- Fixes one side of a shower door frame to a tiled wall and takes up the recess's width. 40,000 a year.
- Datums: the wall face and the frame's middle plane.
- Holds a frame upright 1,850 mm high, 38 mm wide and 17 mm deep, centred on the middle plane. Its opening face stands 41 to 56 mm from the wall, set once on site.
- ST3.5 locking screws enter the upright's shower-side face. That face is thickened from 12 to 34 mm behind the opening face.
- 4 mm tapping screws go into the wall on the shower side. All screws sit in cups with 13 mm caps, which must stay reachable.
- Stands on a tray rim 45 mm wide.
- Carries 110 N sideways from the door.
- Wet, soapy, in full view from outside.

One constant section 1,850 mm long suits extrusion: 6063 aluminium, 1.2 mm thick, drilled in a jig and anodised. Two 40 mm legs embrace the upright and still overlap it by 22 mm at the widest setting. The flat leg guides its back. The bowed show leg has two ribs that stop 0.4 mm short of its front, so the upright slides without rattling far.

A flange on the shower side takes four wall screws at 485 mm pitch, 18 mm from the middle plane. The locking holes are 14 mm from the open edge. They meet the upright 15 mm behind its opening face at the narrowest setting and 30 mm at the widest, both on the thick band. They are offset 25 mm in height from the wall screws, which leaves 12 mm between caps and a clear path for the driver. Curled lips finish the free edges of leg and flange. Over everything the section is 38.6 mm deep, so it stays on the rim.

The part in CadQuery (millimetres):

```python
"""Wall channel. x = 0 is its open edge and x = 40 the wall face; y = 0 is the frame's middle plane, with the shower toward +y; z = 0 is mid-height."""

from math import copysign
import cadquery as cq

HEIGHT = 1850
EDGE_R = 0.4  # corners of the extrusions
UPRIGHT_D = 17
CHANNEL_W, CHANNEL_T, CHANNEL_BOW, FLANGE_Y, CURL_R = 40, 1.2, 2, 26.5, 2.2
CHANNEL_PLAY, CHANNEL_RIBS = 0.4, (6.5, 20)
LEG_Y = UPRIGHT_D / 2 + CHANNEL_T  # back of the flat leg
FIX_PITCH, WALL_Y, LOCK_X = 485, 18, 14
STAGGER = 25  # the locking screws leave the wall screws and their caps free
FIX_Z = [(i - 1.5) * FIX_PITCH for i in range(4)]
LOCK_Z = [z + copysign(STAGGER, z) for z in FIX_Z]
LONG_CLEAR = 4.5
LOCK_CLEAR = 3.9

front = -UPRIGHT_D / 2 - CHANNEL_PLAY

# bowed show leg
channel = (
    cq.Workplane("XY")
    .moveTo(0, front)
    .threePointArc((CHANNEL_W / 2, front - CHANNEL_BOW), (CHANNEL_W, front))
    .lineTo(CHANNEL_W, front - CHANNEL_T)
    .threePointArc((CHANNEL_W / 2, front - CHANNEL_T - CHANNEL_BOW), (0, front - CHANNEL_T))
    .close()
    .extrude(HEIGHT / 2, both=True)
    .edges("|Z")
    .edges("<X")
    .fillet(EDGE_R)
)

# ribs, ending halfway into the show leg
for x in CHANNEL_RIBS:
    depth = CHANNEL_BOW * (1 - (2 * x / CHANNEL_W - 1) ** 2) + CHANNEL_T / 2
    rib = (
        cq.Workplane("XY")
        .center(x, front - depth / 2)
        .rect(CHANNEL_T, depth)
        .extrude(HEIGHT / 2, both=True)
    )
    channel = channel.union(rib)

# flat leg with its curled lip
r = CURL_R - CHANNEL_T  # inside of the curls
y = LEG_Y - CHANNEL_T
leg = (
    cq.Workplane("XY")
    .moveTo(CHANNEL_W - CHANNEL_T / 2, y)
    .lineTo(CURL_R, y)
    .threePointArc((0, y + CURL_R), (CURL_R, y + 2 * CURL_R))
    .threePointArc(
        (CURL_R + CHANNEL_T / 2, y + 2 * CURL_R - CHANNEL_T / 2),
        (CURL_R, y + 2 * CURL_R - CHANNEL_T),
    )
    .threePointArc((CURL_R - r, y + CURL_R), (CURL_R, LEG_Y))
    .lineTo(CHANNEL_W - CHANNEL_T / 2, LEG_Y)
    .close()
    .extrude(HEIGHT / 2, both=True)
)

# base and wall flange with its curled lip
x = CHANNEL_W - CURL_R
y = FLANGE_Y - CURL_R
base = (
    cq.Workplane("XY")
    .moveTo(CHANNEL_W, front - CHANNEL_T / 2)
    .lineTo(CHANNEL_W, y)
    .threePointArc((x, FLANGE_Y), (x - CURL_R, y))
    .threePointArc((x - CURL_R + CHANNEL_T / 2, y - CHANNEL_T / 2), (x - r, y))
    .threePointArc((x, y + r), (x + r, y))
    .lineTo(CHANNEL_W - CHANNEL_T, front - CHANNEL_T / 2)
    .close()
    .extrude(HEIGHT / 2, both=True)
)
channel = channel.union(base).union(leg)

fix_holes = (
    cq.Workplane("YZ", origin=(CHANNEL_W, 0, 0))
    .pushPoints([(WALL_Y, z) for z in FIX_Z])
    .circle(LONG_CLEAR / 2)
    .extrude(-CHANNEL_T)
)
lock_holes = (
    cq.Workplane("XZ", origin=(0, LEG_Y, 0))
    .pushPoints([(LOCK_X, z) for z in LOCK_Z])
    .circle(LOCK_CLEAR / 2)
    .extrude(CHANNEL_T)
)

result = channel.cut(fix_holes).cut(lock_holes)
```
